This arm turns a micro servo's output into a pull on a model car's steering link. It fits a brass spline with 21 vee teeth, 4.85 mm over the tips and 4.3 mm over the roots; the teeth stand from 0.4 to 3.0 mm above the servo's top face, which the arm mustn't rub. An M2 x 5 pan head screw, head 3.5 x 1.3 mm, holds it and should have 4 mm of thread in the shaft. Links hook into 1 mm holes, and car makers want a choice of radii, the largest at least 13 mm. There is 7 mm of height above the servo's face, screw head included. Stall torque is 0.147 N m. Make 100,000 a year, to be fitted by hand.

Hand fitting without play asks for a material that gives a little: PA6, moulded, with a splined socket 0.03 mm tight. The socket is 2.5 mm deep, so the hub stops 0.5 mm above the servo. Stall puts 64 N on the 21 teeth; at 0.275 mm high and 1.9 mm fully engaged, they see about 6 MPa.

The hub is 6.9 mm across and 4 mm high, which leaves 1 mm around the spline. The screw head sits 0.7 mm deep on a 0.8 mm floor, so 4.2 mm of thread engages.

Six holes at 2 mm pitch run from 4.6 to 14.6 mm. The arm is 1.4 mm thick and tapers from 5.8 to 3.9 mm, as the bending moment falls towards the tip. With 10 N at the last hole, the section through the first hole sees about 16 MPa. The arm lies at the hub's outer end, which keeps the link clear of the servo.

The part in build123d (millimetres):

```python
"""Horn."""

import math
from build123d import *

draft = 0.6
lead_in = 0.3
spline_d = 4.85  # 21-tooth micro servo spline, vee teeth
spline_root_d = 4.3
spline_teeth = 21
spline_land = 0.09  # at tip and root
hub_d = 6.9
hub_height = 4
socket_depth = 2.5
screw_seat_d = 4.6
screw_seat_depth = 0.7
horn_hole_d = 2.2
spline_grip = 0.03  # a push fit, on the diameter
horn_edge_r = 0.2
arm_draft = 1
arm_thick = 1.4
arm_root_width = 5.8
arm_tip_d = 3.9
arm_tip_x = 14
link_hole_d = 1
link_hole_first = 4.6
link_hole_pitch = 2
link_holes = 6
ON = (Align.CENTER, Align.CENTER, Align.MIN)
UNDER = (Align.CENTER, Align.CENTER, Align.MAX)
lean = math.tan(math.radians(draft))


def polar(r, angle):
    return r * math.cos(angle), r * math.sin(angle)


def spline_corners(tight=0):
    """The vee teeth of the spline, tight smaller across; one tooth stands on +x."""
    tip_r, root_r, step = (spline_d - tight) / 2, (spline_root_d - tight) / 2, 2 * math.pi / spline_teeth
    tip, root = spline_land / 2 / tip_r, step / 2 - spline_land / 2 / root_r
    return [polar(r, k * step + angle) for k in range(spline_teeth) for r, angle in ((root_r, -root), (tip_r, -tip), (tip_r, tip), (root_r, root))]


def splined(tight=0):
    with BuildSketch() as outline:
        Polygon(*spline_corners(tight), align=None)
    return outline.sketch


def horn_outside():
    """Outer face on z = 0, arm along +x."""
    with BuildPart() as horn:
        with BuildSketch():
            slope = math.asin((arm_root_width - arm_tip_d) / 2 / arm_tip_x)
            root = polar(arm_root_width / 2, math.pi / 2 - slope)
            tip = polar(arm_tip_d / 2, math.pi / 2 - slope)
            with BuildLine():
                Polyline((arm_tip_x + tip[0], tip[1]), root, (root[0], -root[1]), (arm_tip_x + tip[0], -tip[1]))
                ThreePointArc((arm_tip_x + tip[0], -tip[1]), (arm_tip_x + arm_tip_d / 2, 0), (arm_tip_x + tip[0], tip[1]))
            make_face()
        extrude(amount=arm_thick, taper=arm_draft)
        fillet(horn.edges().group_by(Axis.Z)[-1], horn_edge_r)
        Cone(hub_d / 2, hub_d / 2 - lean * hub_height, hub_height, align=ON)
        fillet(horn.edges().group_by(Axis.Z)[-1], horn_edge_r)
        floor = hub_height - socket_depth
        extrude(Pos(0, 0, floor) * splined(spline_grip), amount=socket_depth, mode=Mode.SUBTRACT)
        with Locations((0, 0, hub_height)):
            Cone(spline_root_d / 2 - 0.05, spline_d / 2 + 0.05, lead_in + 0.1, align=UNDER, mode=Mode.SUBTRACT)
        with Locations(*[(link_hole_first + k * link_hole_pitch, 0) for k in range(link_holes)]):
            Cylinder(link_hole_d / 2, arm_thick, align=ON, mode=Mode.SUBTRACT)
    return horn.part


with BuildPart() as horn:
    add(horn_outside())
    Cone(screw_seat_d / 2, screw_seat_d / 2 - 0.05, screw_seat_depth, align=ON, mode=Mode.SUBTRACT)
    Cylinder(horn_hole_d / 2, hub_height, align=ON, mode=Mode.SUBTRACT)

result = horn.part
```
